This ring sits between a servo motor's frame and its rear bracket. It surrounds the circuit board that joins the coils, and resin is poured through it. Datum: the motor's axis and the frame's rear face, z towards the rear.

- Frame: bore 55.56 mm; the stator's steel begins 2.1 mm inside it.
- Bracket: seats at z = 8.5 mm, with a spigot 55.48 mm in diameter and 1.5 mm long.
- Board: 53.3 mm in diameter, z = 4.1 to 5.3 mm.
- Four M3 bolts at (26.2, 15.6) mm and every 90 degrees; a pressed 2.5 mm dowel at (-27.5, 12).
- Resin enters from the top. A bonded lid, 23.2 x 4.4 x 0.9 mm, then closes the opening at x = -3.4, z = 5.
- Outside: within 60 mm square, clear of 8.5 mm screw heads at (±24.75, ±24.75).
- It aligns the rear bearing, which carries 123 N, and conducts heat and earth current.
- 60,000 a year.

Two accurate spigot fits, a heat path and an earth path ask for metal. Die-cast aluminium A380 gives the cross-shaped outline and cored bolt holes at this volume, with 0.5 mm left on the fits for turning.

The front spigot is 55.54 mm in diameter, 0.02 mm under the frame's bore. It is 1.3 mm long, so it stops 0.8 mm before the stator's steel and the end faces meet first. The rear bore is 55.5 mm, again with 0.02 mm of play. Between them a 53.6 mm throat still passes the board and leaves the spigot a wall of nearly 1 mm.

The bolt holes are opened to 3.4 mm, and the dowel's to 2.48 mm for its press fit. The other four lobes are cored too, only to keep their walls even: the screws of the motor's cover stand in line with them, but end in the bracket, 2 mm behind this ring. On top, a 16 x 2 mm window admits the resin. Round it a seat of 23.4 x 4.6 mm gives the lid 0.1 mm a side and sinks it below the surface.

The model, in build123d:

```python
"""Wiring housing."""

import math
from build123d import *

SIDE = 60
LOBE, CHANNEL_R = 19.3, 5.4
NECK = 10.5
HOUSING_L = 8.5
FRAME_R = 1
FRAME_INSET = 0.15
LOBE_HOLE = (26.2, 15.6)
BOLT_CLEAR = 3.4
DOWEL_AT = (-27.5, 12)
DOWEL_SEAT = 2.48
LEAD_IN = 0.4
SPIGOT_PLAY = 0.02
STOCK = 0.5
CORE_DRAFT = 3
FRAME_TOP = SIDE / 2 - FRAME_INSET
STATOR_D = 55.5
REAR_GROWTH = 0.06
HOUSING_SPIGOT, HOUSING_THROAT, THROAT_L = 1.3, 53.6, 1
LID_AT, LID_W, LID_L, LID_R = (-3.4, 5), 23.4, 4.6, 0.9
LID_SUNK = 0.3
LID_T = 0.9
LID_FACING, FACING_DEPTH = (26.4, 6), 0.3
WINDOW_W = 16
WINDOW_L = 2


def polar(radius, angle):
    return radius * math.cos(math.radians(angle)), radius * math.sin(math.radians(angle))


def turned(point, angle):
    """The point (x, y, ...) turned about the axis."""
    c, s = polar(1, angle)
    return point[0] * c - point[1] * s, point[0] * s + point[1] * c, *point[2:]


def level(z):
    return Plane.XY.offset(z)


def on_top(y):
    """A plane on the body's top, whose second coordinate is -z."""
    return Plane(origin=(0, y, 0), x_dir=(1, 0, 0), z_dir=(0, 1, 0))


QUARTERS = (0, 90, 180, 270)
BOLTS = [turned(LOBE_HOLE, a) for a in QUARTERS]
COVER_SCREWS = [turned(LOBE_HOLE[::-1], a) for a in QUARTERS]


def half_section(points):
    """Sketch through (radius, z) points, to be revolved about z."""
    with BuildSketch(Plane.XZ) as sketch:
        Polygon(*points, align=None)
    return sketch.sketch


def body_outline(z, corner, inset=0):
    """The ring's cross-shaped section, set in by the inset all round."""
    with BuildSketch(level(z)) as sketch:
        Rectangle(SIDE - 2 * inset, 2 * (LOBE - inset))
        Rectangle(2 * (LOBE - inset), SIDE - 2 * inset)
        fillet([v for v in sketch.vertices() if max(abs(v.X), abs(v.Y)) > LOBE + 1], corner)
        fillet([v for v in sketch.vertices() if abs(abs(v.X) - abs(v.Y)) < 0.01], CHANNEL_R + inset)
    return sketch.sketch


def circles(plane, places, diameter):
    with BuildSketch(plane) as sketch:
        with Locations(*places):
            Circle(diameter / 2)
    return sketch.sketch


def drafted(sketch, amount, angle, end_radius=0):
    """The sketch extruded, narrowing by the draft angle as it goes, and rounded at its far end."""
    with BuildPart() as solid:
        for face in sketch.faces():
            way = face.normal_at() * math.copysign(1, amount)
            prism = Solid.extrude(face, way * abs(amount))
            add(prism.draft([f for f in prism.faces() if abs(f.normal_at().dot(way)) < 0.01], Plane(face.center(), z_dir=way), angle))
        if end_radius:
            fillet(solid.edges().group_by(Axis((0, 0, 0), way))[-1], end_radius)
    return solid.part


SPIGOT_R = (STATOR_D - SPIGOT_PLAY) / 2
HOUSING_SPIGOT_R = SPIGOT_R + REAR_GROWTH / 2
HOUSING_FRONT = [(HOUSING_SPIGOT_R - 0.3, -HOUSING_SPIGOT), (HOUSING_SPIGOT_R, -HOUSING_SPIGOT + 0.3), (HOUSING_SPIGOT_R, 0)]
HOUSING_INSIDE = [(STATOR_D / 2 + LEAD_IN, HOUSING_L), (STATOR_D / 2, HOUSING_L - LEAD_IN), (STATOR_D / 2, THROAT_L + 1),
                  (HOUSING_THROAT / 2, THROAT_L), (HOUSING_THROAT / 2, -HOUSING_SPIGOT)]


def wiring_housing_casting():
    front, rear = -HOUSING_SPIGOT - STOCK, HOUSING_L + STOCK
    with BuildPart() as casting:
        add(drafted(body_outline(rear, FRAME_R, FRAME_INSET), -STOCK - rear, 1))
        add(drafted(circles(level(0), [(0, 0)], STATOR_D + 2 * STOCK), front, CORE_DRAFT))
        revolve(half_section([(0, front), (HOUSING_THROAT / 2 - STOCK, front), (HOUSING_THROAT / 2 - STOCK + 0.2, THROAT_L + 0.4),
                              (STATOR_D / 2 - STOCK - 0.2, THROAT_L + 1.4), (STATOR_D / 2 - STOCK + 0.2, rear), (0, rear)]), Axis.Z, mode=Mode.SUBTRACT)
        add(drafted(circles(level(rear), BOLTS + COVER_SCREWS, BOLT_CLEAR - 0.2), -STOCK - rear, 2), mode=Mode.SUBTRACT)
    return casting.part


def lid_outline(y, width, length, radius):
    with BuildSketch(on_top(y)) as sketch:
        with Locations((LID_AT[0], -LID_AT[1])):
            RectangleRounded(width, length, radius)
    return sketch.sketch


with BuildPart() as housing:
    add(wiring_housing_casting())
    revolve(half_section([(0, -NECK), (SIDE, -NECK), (SIDE, 0), *HOUSING_FRONT[::-1], *HOUSING_INSIDE[::-1],
                          (SIDE, HOUSING_L), (SIDE, 2 * NECK), (0, 2 * NECK)]), Axis.Z, mode=Mode.SUBTRACT)
    extrude(circles(level(0), BOLTS, BOLT_CLEAR), amount=HOUSING_L, mode=Mode.SUBTRACT)
    extrude(circles(level(0), [DOWEL_AT], DOWEL_SEAT), amount=HOUSING_L, mode=Mode.SUBTRACT)
    extrude(lid_outline(FRAME_TOP, *LID_FACING, LID_R), amount=-FACING_DEPTH, mode=Mode.SUBTRACT)
    extrude(lid_outline(FRAME_TOP, LID_W, LID_L, LID_R), amount=-LID_SUNK - LID_T, mode=Mode.SUBTRACT)
    extrude(lid_outline(FRAME_TOP, WINDOW_W, WINDOW_L, LID_R), amount=-6, mode=Mode.SUBTRACT)

result = housing.part
```
